- Closes one side of a hood over a torch carriage. Three carriages have two each, and left and right should be the same piece: 180 a year.
- Datum: z from the rail seats on the bridge, y from the bridge's front face, to the rear.
- The hood's bent strip runs from y = 200 forward at z = 445, then down at y = -170 to z = -145. Its bend has a 4 mm outer radius.
- The carriage plate fills y = -20 to 200, z = 30 to 50, and has M5 threads in its flank at y = -6 and 100, z = 40.
- On the bridge a rack stands up to z = 24. A 3 mm wire runs before the bridge's face at y = -9.
- At the end of travel a 50 mm bumper meets the sheet at y = 170, z = 44.
- Sparks and dust outside.

A flat sheet with no bend or countersink can be turned over, so one laser-cut piece serves both hands. It is 2 mm DC01, which welds to the hood's strip and takes paint.

Top and front follow the strip, with the same 4 mm corner. The lower edge needs a step. Over the bridge it ends at z = 27: 3 mm above the rack, and 3 mm below the carriage plate, whose edge it covers. In front of the bridge it drops to z = -145 with the strip. There its rear edge stays at y = -20, which leaves 9.5 mm to the wire.

Two 5.5 mm holes match the threads in the carriage's flank. The sheet lies flat on that flank, so the plate behind stops the carriage against the middle of the bumper. But the bumper is higher than the plate: it reaches z = 69, and from z = 50 up it presses on sheet with nothing behind it. A hard stop may dent the sheet there. This piece can stay as it is, but the carriage plate needs a block screwed on top, 15 mm thick and flush with its flank, that backs the sheet from y = 155 to 195 and up to z = 69.

CAD program (FreeCAD, mm):

```python
"""Hood side."""

import FreeCAD as App
import Part
from FreeCAD import Vector


CLEAR = {3: 3.4, 4: 4.5, 5: 5.5, 6: 6.6, 8: 9, 10: 11, 12: 13.5, 16: 17.5, 22: 22.5}
GUIDE_20 = dict(w=20, h=17.5, m=5, seat=9, block=(44, 78, 30), lift=4.5, holes=(16, 18), depth=8, strip=14)
HOOD_T = 2
SADDLE_Y, SADDLE_Z = (-20, 200), (GUIDE_20["block"][2], GUIDE_20["block"][2] + 20)
SADDLE_MID = sum(SADDLE_Z) / 2
HOOD_Y, HOOD_Z, HOOD_STEP = (-170, SADDLE_Y[1]), (-145, 445), (SADDLE_Y[0], 27)
HOOD_SCREW_Y = (-6, 100)


def fillet_corners(plate, radius, *corners):
    """Round the edges that run through the plate's thickness at the given (y, z) corners."""
    middles = [Vector(0, y, z) for y, z in corners]
    edges = [e for e in plate.Edges if any(e.CenterOfMass.distanceToPoint(m) < 0.001 for m in middles)]
    return plate.makeFillet(radius, edges)


def make_hood_side():
    (front, rear), (low, top), (step_y, step_z) = HOOD_Y, HOOD_Z, HOOD_STEP
    corners = [(front, low), (step_y, low), (step_y, step_z), (rear, step_z), (rear, top), (front, top)]
    points = [Vector(-HOOD_T / 2, y, z) for y, z in corners]
    side = Part.Face(Part.makePolygon(points + points[:1])).extrude(Vector(HOOD_T, 0, 0))
    side = fillet_corners(side, 3, (step_y, low), (step_y, step_z))
    side = fillet_corners(side, 2 * HOOD_T, (front, top))
    holes = [
        Part.makeCylinder(CLEAR[5] / 2, HOOD_T + 2, Vector(-HOOD_T / 2 - 1, y, SADDLE_MID), Vector(1, 0, 0))
        for y in HOOD_SCREW_Y
    ]
    return side.cut(holes)


result = make_hood_side()
Part.show(result)
```
